In a small toy gearbox the motor's shaft stands square to the other shafts. This gear takes the drive round the corner and passes it on.

Zero is the motor's axis, which crosses the layshaft's; minus is toward the next wheel.

- It turns freely on a 2.4 mm steel collar and fits between acetal neighbours at -6.1 and +0.9 mm.
- Driven by a nylon pinion: 8 teeth, module 0.5, 5.2 mm across the tips and 3.2 mm at the root, lying 7.3 to 12.3 mm from the layshaft. Ratio 35:8.
- It drives a nylon wheel with 36 teeth, module 0.5, shift -0.5, from -5.7 to -4.3 mm, 11.2 mm away, at 4:1.
- The other shaft's 2.9 mm collar leaves 9.75 mm of radius.
- 1,650 rpm; 7 mN m at stall; greased.
- 20,000 needed each year.

Both jobs go into one acetal moulding, since acetal slides well on steel and on the nylon mates.

The 35 face teeth fill only a narrow ring, from 8.5 to 9.4 mm radius. Further out their tips would come to a point: they are already down to 0.15 mm there. The rim ends at 9.45 mm and passes the other shaft's collar by 0.3 mm. The teeth are 1.03 mm high, which leaves a little over 0.1 mm at the tips and roots of the motor's pinion.

Behind the disc sits a 9-tooth pinion, 2.2 mm long for a wheel 1.4 mm wide, with a +0.5 shift against undercut. At stall it carries 7 / 2.25 = 3 N.

The motor's pinion pushes the gear away from itself. I therefore set the small pinion's end only 0.03 mm from its neighbour, so that the thrust seats it there and fixes the depth of mesh; the 0.3 mm of play is at the other end. That seat is acetal on acetal, a poor pair when dry; but with 7 / 9 = 0.8 N on the face teeth at stall, the thrust stays under 0.5 N, and the grease copes with that. A long hub steadies it on the shaft, with 0.1 mm of play.

The part in CadQuery (millimetres):

```python
"""Crown gear."""

from math import acos, cos, degrees, radians, sin, tan
import cadquery as cq

MODULE, PRESSURE_ANGLE, BACKLASH = 0.5, 20, 0.05
CROWN_TEETH = 35
PINION_TEETH = 9
SHIFT = 0.5
CROWN_PINION_END, CROWN_BACK, CROWN_ROOT, CROWN_TIP, CROWN_HUB = -6.07, -3.9, -2.75, -1.72, 0.6
CROWN_TEETH_FROM, CROWN_TEETH_TO = (8.5, 0.22, 0.74), (9.4, 0.15, 1.15)  # radius, tooth width at the tip and at the root
GEAR_PLAY = 0.1  # every journal is steel in a moulded bore
LAYSHAFT_COLLAR_D = 2.4
DRAFT = 1


def turned(point, angle):
    a = radians(angle)
    return point[0] * cos(a) - point[1] * sin(a), point[0] * sin(a) + point[1] * cos(a)


def post(d, z0, z1, chamfer, draft=DRAFT):
    """A drafted round post that is d across at z0 and narrows toward z1, where its edge is chamfered."""
    slope = radians(draft)
    end_r = d / 2 - (z1 - z0) * tan(slope)
    return (
        cq.Workplane("XZ")
        .moveTo(0, z0)
        .lineTo(d / 2, z0)
        .lineTo(end_r + chamfer * sin(slope), z1 - chamfer * cos(slope))
        .lineTo(end_r - chamfer, z1)
        .lineTo(0, z1)
        .close()
        .revolve(360, (0, 0, 0), (0, 1, 0))
    )


def spur(count, shift, z0, z1):
    """Involute teeth, the first along +x; a pinion's tips are shortened so that they keep a land."""
    pitch_r, pressure = MODULE * count / 2, radians(PRESSURE_ANGLE)
    base_r, root_r, tip_r = pitch_r * cos(pressure), pitch_r + MODULE * (shift - 1.2), pitch_r + MODULE * (shift + (0.8 if shift > 0 else 1))
    thick = MODULE * (radians(90) + 2 * shift * tan(pressure)) - BACKLASH

    def half_angle(r):
        roll = acos(min(base_r / r, 1))
        return degrees(thick / 2 / pitch_r + tan(pressure) - pressure - tan(roll) + roll)

    start_r = max(base_r, root_r + 0.05)
    flank = [(r, half_angle(r)) for r in (start_r, (start_r + tip_r) / 2, tip_r)]
    foot = half_angle(start_r) + degrees(0.03 / root_r)
    pitch = 360 / count

    wheel = cq.Workplane("XY", origin=(0, 0, z0)).moveTo(*turned((root_r, 0), -foot))
    for k in range(count):
        rise = [turned((r, 0), k * pitch - a) for r, a in flank]
        fall = [turned((r, 0), k * pitch + a) for r, a in reversed(flank)]
        wheel = (
            wheel.lineTo(*rise[0])
            .threePointArc(rise[1], rise[2])
            .lineTo(*fall[0])
            .threePointArc(fall[1], fall[2])
            .lineTo(*turned((root_r, 0), k * pitch + foot))
        )
        if k < count - 1:
            wheel = wheel.lineTo(*turned((root_r, 0), (k + 1) * pitch - foot))
    return wheel.close().extrude(z1 - z0)


def tooth_section(tip, root):
    return [(-root / 2, CROWN_ROOT), (root / 2, CROWN_ROOT), (tip / 2, CROWN_TIP), (-tip / 2, CROWN_TIP)]


tooth = (
    cq.Workplane("YZ", origin=(CROWN_TEETH_FROM[0], 0, 0))
    .polyline(tooth_section(*CROWN_TEETH_FROM[1:]))
    .close()
    .workplane(offset=CROWN_TEETH_TO[0] - CROWN_TEETH_FROM[0])
    .polyline(tooth_section(*CROWN_TEETH_TO[1:]))
    .close()
    .loft(ruled=True)
)
crown = (
    cq.Workplane("XY")
    .polarArray(0, 0, 360, CROWN_TEETH)
    .eachpoint(lambda loc: tooth.val().moved(loc))
)
gear = (
    cq.Workplane("XY", origin=(0, 0, CROWN_BACK))
    .circle(CROWN_TEETH_TO[0] + 0.05)
    .extrude(CROWN_ROOT - CROWN_BACK)
    .union(crown)
    .union(spur(PINION_TEETH, SHIFT, CROWN_PINION_END, CROWN_BACK))
    .union(post(LAYSHAFT_COLLAR_D + 2.2, CROWN_ROOT, CROWN_HUB, 0.7))  # clears the gate mark on the neighbour at +0.9
    .faces(">Z")
    .workplane(origin=(0, 0, 0))
    .hole(LAYSHAFT_COLLAR_D + GEAR_PLAY)
)

result = gear
```
